- A wind-up style key that a child turns 60° to release a toy's launcher. Light blue.
- Datum: a point on the shaft's axis inside the body; outward is positive.
- Bearings, split lengthwise: a rib from 7.4 to 9.8 with a 5.3 mm bore, and the body's wall, bored 5.8 mm, whose outside is at 17.3. From 9.8 to 11.3 the bore is 6.8 mm.
- A latch is pressed on from -4.6 to 0.6. Its bore is 4.9 mm, with a flat 1.7 mm from the axis. A fixed rib stands at -4.8.
- A return spring lies round the shaft from 0.75 to 4.8. Its moving leg needs a hold 5.9 mm from the axis, 90° anticlockwise of the flat as the child sees it.
- Stops for both ends reach in to 6.7 mm from the axis, between 5.3 and 7.4. Their faces lie 2.5 mm from the line between the axis and that hold: behind it at rest, ahead of it after the 60°.
- Abuse: 67 N on the grip, outward or sideways; 0.34 N m twist.
- 100,000 a year.

One acetal moulding does it all: acetal slides well in plastic bearings and is tough enough for the abuse loads. The stem is 5.5 mm across in the wall. With the grip centred at 27.9, a sideways 67 N acts about 11 mm outside the wall and gives 45 MPa, under a yield of about 65.

Inside, the shaft is 5 mm, so spring and latch slide on from the hidden end. A flat there drives the latch. Collars of 6.2 mm on both sides of the bearing rib hold the key lengthwise; the split bearing lets them be solid.

A lug 5 mm wide reaches out to 8.2 mm and meets the stops. At 0.34 N m it carries 46 N and about 28 MPa at its root. A 1.9 mm peg on the lug holds the spring's leg.

The grip is two pierced lobes, about 14 mm across and 5 mm thick. The mould parts in their plane, which also frees the flat, lug and peg without slides.

The model, in FreeCAD:

```python
"""Key. Along z, the bow in the plane y = 0. A collar lies on each side of the torso's bearing rib."""

import FreeCAD as App
import Part
from FreeCAD import Vector

RUN = 0.15
PLAY = 0.1
LEAD_IN = 0.3
KEY_R = 2.5
STEM_R = 2.75
BOW_AT, BOW, BOW_SPLAY, BOW_HOLE = (2.9, 27.9), (3.9, 2.5, 6.2), 12, (1.1, 1.9)
KEY_STEM = ((STEM_R, 19.6), (2.5, 20), (2.45, 21.5), (2.6, 23.3), (1.7, 26.1))  # (radius, where)
KEY_RIB, KEY_COLLAR_R, KEY_COLLAR_W = (7.4, 9.8), 3.1, 1
KEY_LUG = (5.3, 7)
KEY_LUG_R = 8.2
HUB = (-4.6, 0.6)
KEY_FLAT = 1.7
SPRING_PEG_AT = 5.9
SPRING_PEG_R = 0.95
SIDES = (1, -1)


def egg(half_axes):
    """An ellipsoid about the origin, its poles on y."""
    a, b, c = half_axes
    ball = Part.makeSphere(1, Vector(0, 0, 0), Vector(0, 1, 0))
    return ball.transformGeometry(App.Matrix(a, 0, 0, 0, 0, b, 0, 0, 0, 0, c, 0, 0, 0, 0, 1))


def block(x, y, z):
    """A box between pairs of coordinates."""
    return Part.makeBox(*(abs(b - a) for a, b in (x, y, z)), Vector(min(x), min(y), min(z)))


lobes = [App.Placement(Vector(s * BOW_AT[0], 0, BOW_AT[1]), App.Rotation(Vector(0, 1, 0), s * BOW_SPLAY))
         for s in SIDES]
mouths = [Part.Wire([Part.Ellipse(Vector(0, y, BOW_HOLE[1] + out), Vector(BOW_HOLE[0] + out, y, 0), Vector(0, y, 0)).toShape()])
          for y, out in ((-3, 0.4), (0, -0.2), (3, 0.4))]
end, collar = HUB[0] + 2 * PLAY, KEY_RIB[1] + RUN

profile = [(0, end), (KEY_R - LEAD_IN, end), (KEY_R, end + LEAD_IN)]
for low, high, r in ((KEY_LUG[0], KEY_RIB[0] - RUN, KEY_R), (collar, collar + KEY_COLLAR_W, STEM_R)):
    profile += [(KEY_R, low), (KEY_COLLAR_R, low), (KEY_COLLAR_R, high), (r, high)]
profile += [*KEY_STEM, (0, BOW_AT[1] - 0.4), (0, end)]
face = Part.Face(Part.makePolygon([Vector(r, 0, z) for r, z in profile]))
key = face.revolve(Vector(0, 0, 0), Vector(0, 0, 1), 360)

# The flat that drives the latch, the stop lug, and on that the peg that winds the spring
key = key.cut(block((-KEY_R, KEY_R), (KEY_FLAT, KEY_R + 1), HUB))
lug = block((-KEY_LUG_R, -0.5), (-KEY_R, KEY_R), KEY_LUG)
peg = Part.makeCylinder(SPRING_PEG_R, 1.8, Vector(-SPRING_PEG_AT, 0, KEY_LUG[0]), Vector(0, 0, -1))
key = key.fuse(lug).fuse(peg).removeSplitter()

key = key.multiFuse([egg(BOW).transformed(place.toMatrix()) for place in lobes])
hole = Part.makeLoft(mouths, True, True)
for place in lobes:
    key = key.cut(hole.transformed(place.toMatrix()))

result = key
Part.show(result)
```
